The drone lands on two tubular skids, and each skid needs two soft feet: four per aircraft, 1,200 a year.

A foot goes round an aluminium tube of 22 mm outside diameter. The straight piece of tube there is 51.6 mm long, between two bends, and the foot has to stay within it. It is pushed on from the tube's end past those bends, which have a 44 mm radius, and must then stay put without glue or screws. The tube's axis should stand 20 to 25 mm above the ground.

At rest a foot carries 172 N. In a hard landing on two feet it takes 690 N. The ground may be wet grass, gravel or a concrete yard, with sun, spray liquid and rinsing water on top.

Grip, stretch and weather all point to rubber, and EPDM stands sun and water well. It is pressed in a split mould round a mandrel.

The bore is 21.4 mm, so it stretches by 2.8% on the 22 mm tube and holds itself there, yet can still be worked round the bends. The foot is 42 mm long and stays inside the 51.6 mm straight.

Its outside diameter of 44 mm puts the tube's axis 22 mm above the ground. Three ribs, 12 mm apart and 4 mm high, run round it. They narrow from 9 mm at the root to 4 mm at the crown, so they give first on a light touch and bite into grass. Under them 7.3 mm of solid rubber takes the hard landing. As the ribs go all the way round, the foot works at any angle it happens to be fitted.

The part in build123d (millimetres):

```python
"""Foot."""

from build123d import *

SKID_D = 22
FOOT_D = 44
FOOT_L = 42


def outline(points, plane=Plane.XY, inset=0.0, radius=0.0):
    """A face through these corners, set in and rounded."""
    with BuildSketch() as sketch:
        with BuildLine():
            Polyline(*points, close=True)
        make_face()
        if inset:
            offset(amount=-inset, kind=Kind.INTERSECTION)
        if radius:
            fillet(sketch.vertices(), radius)
    face = sketch.sketch.face()
    return plane * (face if face.normal_at().Z > 0 else -face)


def turned(points):
    """Adds the half section (r, z), revolved about z."""
    revolve(outline(points, Plane.XZ), Axis.Z)


FOOT_BORE = SKID_D - 0.6  # stretched onto the skid


def foot_profile():
    """Outside of a foot, (r, z), with its three ribs."""
    half, root, tip = FOOT_L / 2, FOOT_D / 2 - 4, FOOT_D / 2
    ribs = [p for z in (-12, 0, 12) for p in ((root, z - 4.5), (tip - 1, z - 3.5), (tip, z - 2), (tip, z + 2), (tip - 1, z + 3.5), (root, z + 4.5))]
    return [(SKID_D / 2 + 3, -half), (root, 2 - half), *ribs, (root, half - 2), (SKID_D / 2 + 3, half)]


with BuildPart() as part:
    turned([(FOOT_BORE / 2, -FOOT_L / 2), *foot_profile(), (FOOT_BORE / 2, FOOT_L / 2)])

result = part.part
```
